This cover closes the back of an indoor servo case, 40 × 20 mm and 10.7 mm deep, and carries the free-turning side of its arm on a bush with a 6.2 mm bore, kept on by a 3 mm screw and washer 15.95 mm from the seam; a blocked arm puts 36 N on that bush. From the arm's axis, 10 mm from the lead's end, four 2 mm case screws enter 5.2 mm from the seam at x -7.6 and 27.6, y ±7.6, and four 2 mm bracket screws enter 4.1 mm from outside at x 12.4 and 27.6, y ±7.6. Four posts on the case, 1.6 × 1.4 mm at the seam and drafted 0.6° a side, reach 5.6 mm past it at x -4.75 and 24.75, y ±8.05, and locate this cover by its long walls and screw columns with 0.05 mm of play. A 1 mm circuit board, soldered to the motor's tabs at x 18.4, y ±6, and with a 4.5 mm wide notch from each side round the bracket screws at x 12.4, lies against the posts' ends, 5.6 to 6.6 mm below the seam, and needs holding there with a 4 × 9 × 2.5 mm foam pad, and a rubber grommet with a 6.0 × 3.8 mm neck sits in the end wall at the seam; we need 60,000 a year.

A separate metal stub would need its own fixing, and the load doesn't ask for one. Even at the bush's outer end, 5 mm out, 36 N gives 180 N·mm, about 9 MPa in a 6 mm stub with a 2.5 mm screw hole. So the stub is moulded with the cover in PA6-GF30.

At x 27.6 a case screw and a bracket screw share one column from opposite ends. With 5.2 and 4.1 mm of reach in 10.7 mm, their tips stay 1.4 mm apart. The other two bracket screws get bosses joined to the side walls.

The grommet's notch is 3.4 mm deep, so closing the case squeezes the neck by 0.4 mm onto the lead. A raised seat for the pad leaves 1.7 mm under the board, which compresses the foam by a third. The pad's middle is 0.7 mm beyond the posts' ends and would tip the board, but the motor's tabs, 7.1 mm the other way, hold it with a tenth of the foam's force. Ledges stop 0.2 mm short of the board, as a backstop only.

The part in build123d (millimetres):

```python
"""Rear cover. The arm's axis is x = y = 0, and x runs away from the lead; the seam is at z = -17.2 and the outside faces -z."""

from math import copysign, isclose, radians, tan
from build123d import *

CASE_L, CASE_W, AXIS_TO_END = 40, 20, 10
BODY_H = 17.2
REAR_H = 10.7
CORNER_R, SEAM_BREAK = 1.2, 0.15
BEVEL_H, BEVEL_W = 1.3, 0.8  # bevel round the outer face: along z, inward
WALL, END_WALL, DRAFT, NOOK_R, FLOOR_R = 1.2, 1.5, 0.6, 0.6, 0.4
CASE_MID = CASE_L / 2 - AXIS_TO_END
REAR_SEAM = -BODY_H
REAR_FACE = REAR_SEAM - REAR_H
REAR_FLOOR = REAR_FACE + END_WALL
SCREW_INSET = 2.4
SCREW_DX, SCREW_DY = CASE_L / 2 - SCREW_INSET, CASE_W / 2 - SCREW_INSET
CASE_SCREWS = [(CASE_MID + i * SCREW_DX, j * SCREW_DY) for i in (-1, 1) for j in (-1, 1)]
COLUMN_R = 2.0
PILOT_2 = 1.6
PILOT_3 = 2.5
MOUTH = 0.3
CASE_PILOT_L = 6
CORE_DRAFT = 0.5
LIP_PLAY = 0.05
POST_L, POST_W = 1.6, 1.4  # the case's posts; the ledges behind the board stand in line with them
BOARD_TOP = -22.8
BOARD_T = 1.0
LEDGE_GAP = 0.2
BOARD_UNDER = BOARD_TOP - BOARD_T
PAD_L = 4
PAD_W = 9
PAD_X = 26.2
PAD_SEAT = 0.9
DRIVE_FACE = 19.35
LONG_SPAN = 52.5
IDLER_FACE = DRIVE_FACE - LONG_SPAN
IDLER_STUB_D = 6
SHORT_LEG_X = 20
SQUARE_LEG_SCREWS = [(SHORT_LEG_X + i * SCREW_DY, j * SCREW_DY) for i in (-1, 1) for j in (-1, 1)]
NECK_W = 6.0
SLOT_T = 3.4


def level(z):
    return Plane.XY.offset(z)


def case_outline():
    with BuildSketch() as outline:
        with Locations((CASE_MID, 0)):
            RectangleRounded(CASE_L, CASE_W, CORNER_R)
    return outline.sketch


def corners(r, reach):
    """The case's four corners, each rounded by r about its screw and running reach past it."""
    with BuildSketch() as blocks:
        with Locations((CASE_MID, 0)):
            with GridLocations(2 * SCREW_DX + reach - r, 2 * SCREW_DY + reach - r, 2, 2):
                Rectangle(reach + r, reach + r)
        fillet([v for v in blocks.vertices() if abs(v.X - CASE_MID) < SCREW_DX and abs(v.Y) < SCREW_DY], r)
    return blocks.sketch


def room(inset=0.0):
    """What lies inside the walls and the screw columns."""
    columns, half_l, half_w = corners(COLUMN_R + inset, SCREW_INSET), CASE_L / 2 - WALL - inset, CASE_W / 2 - WALL - inset
    with BuildSketch() as inside:
        with Locations((CASE_MID, 0)):
            Rectangle(2 * half_l, 2 * half_w)
        add(columns, mode=Mode.SUBTRACT)
        fillet([v for v in inside.vertices() if isclose(abs(v.X - CASE_MID), half_l) or isclose(abs(v.Y), half_w)], max(NOOK_R - inset, 0.2))
    return inside.sketch


def hollow(z0, z1):
    """The room from its mouth at z0 to its floor at z1, drafted, with the floor's edge rounded."""
    with BuildPart() as cavity:
        extrude(level(z0) * room(), z1 - z0)
        draft(cavity.faces().filter_by(Plane.XY, reverse=True), level(z0), DRAFT if z1 > z0 else -DRAFT)
        fillet(cavity.edges().group_by(Axis.Z)[-1 if z1 > z0 else 0], FLOOR_R)
    return cavity.part


def lugs(places, r, web):
    """Screw bosses, each joined to the nearest wall by a web of that width."""
    with BuildSketch() as bosses:
        for x, y in places:
            turn, reach = (0, CASE_L - AXIS_TO_END - x) if abs(y) < 1 else (90 if y > 0 else -90, CASE_W / 2 - abs(y))
            with Locations(Location((x, y), turn)):
                Circle(r)
                Rectangle(reach - WALL / 2, web, align=(Align.MIN, Align.CENTER))
    return bosses.sketch


def posts(into_wall):
    """Four pads, each in the nook between a long wall and a screw column."""
    x = SCREW_DX - COLUMN_R - LIP_PLAY - (POST_L - into_wall) / 2
    y = CASE_W / 2 - WALL - LIP_PLAY - (POST_W - into_wall) / 2
    with BuildSketch() as pads:
        with Locations((CASE_MID, 0)):
            with GridLocations(2 * x, 2 * y, 2, 2):
                RectangleRounded(POST_L + into_wall, POST_W + into_wall, NOOK_R - into_wall)
    return pads.sketch


def circles(places, d):
    with BuildSketch() as rounds:
        with Locations(*places):
            Circle(d / 2)
    return rounds.sketch


def half_section(points):
    """A turned piece's section from (diameter, z) points."""
    with BuildSketch(Plane.XZ) as section:
        with BuildLine():
            Polyline([(d / 2, z) for d, z in points], close=True)
        make_face()
    return section.sketch


def pilots(places, z, depth):
    """Holes for the 2 mm thread-forming screws, from a lead-in at z, drafted about their middle; a negative depth runs down."""
    throat, taper = z + copysign(MOUTH, depth), abs(depth) * tan(radians(CORE_DRAFT))
    section = half_section([(0, z), (PILOT_2 + 2 * MOUTH, z), (PILOT_2 + taper, throat), (PILOT_2 - taper, z + depth), (0, z + depth)])
    with BuildPart() as hole:
        revolve(section, Axis.Z)
    return [Pos(*place) * hole.part for place in places]


AXIS = [(0, 0)]


def rear_cover_outside():
    """The rear cover with its idler stub as one solid, before it is hollowed."""
    with BuildPart() as cover:
        extrude(level(REAR_SEAM) * case_outline(), -REAR_H, taper=DRAFT)
        chamfer(cover.edges().group_by(Axis.Z)[0], BEVEL_W, BEVEL_H, reference=cover.faces().sort_by(Axis.Z)[0])
        chamfer(cover.edges().group_by(Axis.Z)[-1], SEAM_BREAK)
        extrude(level(REAR_FACE) * circles(AXIS, IDLER_STUB_D), IDLER_FACE - REAR_FACE)
        chamfer(cover.edges().group_by(Axis.Z)[0], 0.3)
    return cover.part


def grommet_notch():
    with BuildPart() as notch:
        with BuildSketch(level(REAR_SEAM)):
            with Locations((WALL / 2 - AXIS_TO_END, 0)):
                Rectangle(3 * WALL, NECK_W + 0.1)
        extrude(amount=-SLOT_T, taper=1)
    return notch.part


with BuildPart() as cover:
    add(rear_cover_outside())
    add(hollow(REAR_SEAM, REAR_FLOOR), mode=Mode.SUBTRACT)
    # The pad's seat, ledges behind the board, screw bosses and the stub's root
    with BuildSketch(level(REAR_FLOOR)):
        with Locations((PAD_X + WALL / 2, 0)):
            Rectangle(PAD_L + WALL + 0.4, PAD_W + 0.4)
    extrude(amount=PAD_SEAT, taper=2)
    extrude(level(REAR_FLOOR) * posts(0.4), BOARD_UNDER - LEDGE_GAP - REAR_FLOOR, taper=1)
    extrude(level(REAR_FLOOR) * lugs(SQUARE_LEG_SCREWS[:2], COLUMN_R, COLUMN_R), 3.5, taper=1)
    extrude(level(REAR_FLOOR) * circles(AXIS, IDLER_STUB_D - 0.6), 1.0, taper=2)
    # The far columns take a case screw from one end and a bracket screw from the other
    add(pilots(SQUARE_LEG_SCREWS, REAR_FACE, REAR_H - CASE_PILOT_L + 0.5), mode=Mode.SUBTRACT)
    add(pilots(CASE_SCREWS, REAR_SEAM, -CASE_PILOT_L), mode=Mode.SUBTRACT)
    extrude(level(IDLER_FACE) * circles(AXIS, PILOT_3), REAR_H, mode=Mode.SUBTRACT)
    add(grommet_notch(), mode=Mode.SUBTRACT)

result = cover.part
```
